A 4.6 kg network switch hangs in a 19-inch rack by its front alone, from one of these on each side, so 40,000 are needed a year. Measured from the case's front edge at half height, the rack's M6 holes lie 11.35 mm outward and 15.9 mm above and below; the case has M4 threads 18.4 and 43.4 mm back, 13 mm above and below. The rack post begins 3.8 mm from the case's side, the panel may reach 20.1 mm outward, units repeat every 44.45 mm, and the worst hole pulls with 175 N when someone pushes the rear sideways, or 660 N when someone leans on the top.

Only 3.8 mm is free between case and post, so the side leg must be thin and its screw heads flush. I bend an L from 2.5 mm galvanised HX340LAD, which yields at 340 MPa or more: the leg and its countersunk M4 heads leave 1.3 mm. The bend's inside radius is 1.2 mm, so it ends 3.7 mm from the case; at 1.6 mm it would reach 4.1 mm and foul the post.

Leaning on the top sets the sheet. Its 660 N acts 8.85 mm from the leg, on half the ear's height: 660 x 8.85 / (21.6 x 2.5² / 6) = about 260 MPa. In 2.0 mm sheet it would give about 430 MPa, and the ear would bend even in this steel. The sideways push's 175 N gives only about 69 MPa.

The leg runs 50 mm back to take all four screws. Through it an M4 x 6 screw would end 0.7 mm short of the end of the case's threads, so I ask the case's designer for M4 x 8. The ear is 43.2 mm high, which clears its neighbours in the rack. Slots of 11.5 x 6.8 mm take up the rack's tolerance sideways.

All holes are symmetric about half height, so the same piece turned over fits the other side, and one progressive die makes both. Tumbling takes off the burrs before painting.

The model, in OpenSCAD:

```openscad
/*
Rack ear. The right ear, about the case's front edge at half height; turned over, it is the left one.
*/

$fn = 96;

WIDTH = 442.4;
HEIGHT = 43.7;
MID = HEIGHT / 2;
EAR_SCREWS = [for (y = [18.4, 43.4], dz = [-13, 13]) [y, MID + dz]];
M4_CLEAR = 4.6;
RACK_W = 482.6;
RACK_HOLES_X = 465.1;
RACK_HOLES_Z = 31.75;
// HX340LAD; the bend ends short of the rack's post
EAR_T = 2.5;
EAR_R = 1.2;
EAR_H = 43.2;
EAR_L = 50;
EAR_CORNER = 3.5;
EAR_SLOT_L = 11.5;
EAR_SLOT_W = 6.8;
EAR_SINK_D = 7.5;

reach = (RACK_W - WIDTH) / 2;
bend = EAR_R + EAR_T;
eps = 0.01;

// Quarter arc about the centre of the bend, between the angles a and b
function bend_arc(r, a, b, n = $fn / 4) =
    [for (i = [0 : n])
        let (t = a + (b - a) * i / n)
        [bend + r * cos(t), bend + r * sin(t)]];

module profile() {
    polygon(concat(
        [[reach, 0]],
        bend_arc(bend, 270, 180),
        [[0, EAR_L], [EAR_T, EAR_L]],
        bend_arc(EAR_R, 180, 270),
        [[reach, EAR_T]]
    ));
}

// Flange seen face on, with its two free corners rounded at x = length
module flange_outline(length) {
    back = 2 * EAR_CORNER;
    translate([-back, -EAR_H / 2])
        offset(r = EAR_CORNER)
            offset(delta = -EAR_CORNER)
                square([length + back, EAR_H]);
}

module bent_sheet() {
    intersection() {
        linear_extrude(EAR_H + 2 * eps, center = true)
            profile();
        translate([0, EAR_L + eps, 0])
            rotate([90, 0, 0])
                linear_extrude(EAR_L + 2 * eps)
                    flange_outline(reach);
        translate([-eps, 0, 0])
            rotate([90, 0, 90])
                linear_extrude(reach + 2 * eps)
                    flange_outline(EAR_L);
    }
}

module rack_slot() {
    translate([0, EAR_T + eps, 0])
        rotate([90, 0, 0])
            linear_extrude(EAR_T + 2 * eps)
                hull()
                    for (s = [-1, 1])
                        translate([s * (EAR_SLOT_L - EAR_SLOT_W) / 2, 0])
                            circle(d = EAR_SLOT_W);
}

// Countersunk 90 degree hole, down from z = 0
module screw_hole() {
    translate([0, 0, -EAR_T - eps])
        cylinder(h = EAR_T + 2 * eps, d = M4_CLEAR);
    translate([0, 0, -EAR_SINK_D / 2])
        cylinder(h = EAR_SINK_D / 2 + eps, r1 = 0, r2 = EAR_SINK_D / 2 + eps);
}

module ear() {
    difference() {
        bent_sheet();
        for (s = [-1, 1])
            translate([(RACK_HOLES_X - WIDTH) / 2, 0, s * RACK_HOLES_Z / 2])
                rack_slot();
        for (p = EAR_SCREWS)
            translate([EAR_T, p[0], p[1] - MID])
                rotate([0, 90, 0])
                    screw_hole();
    }
}

ear();
```
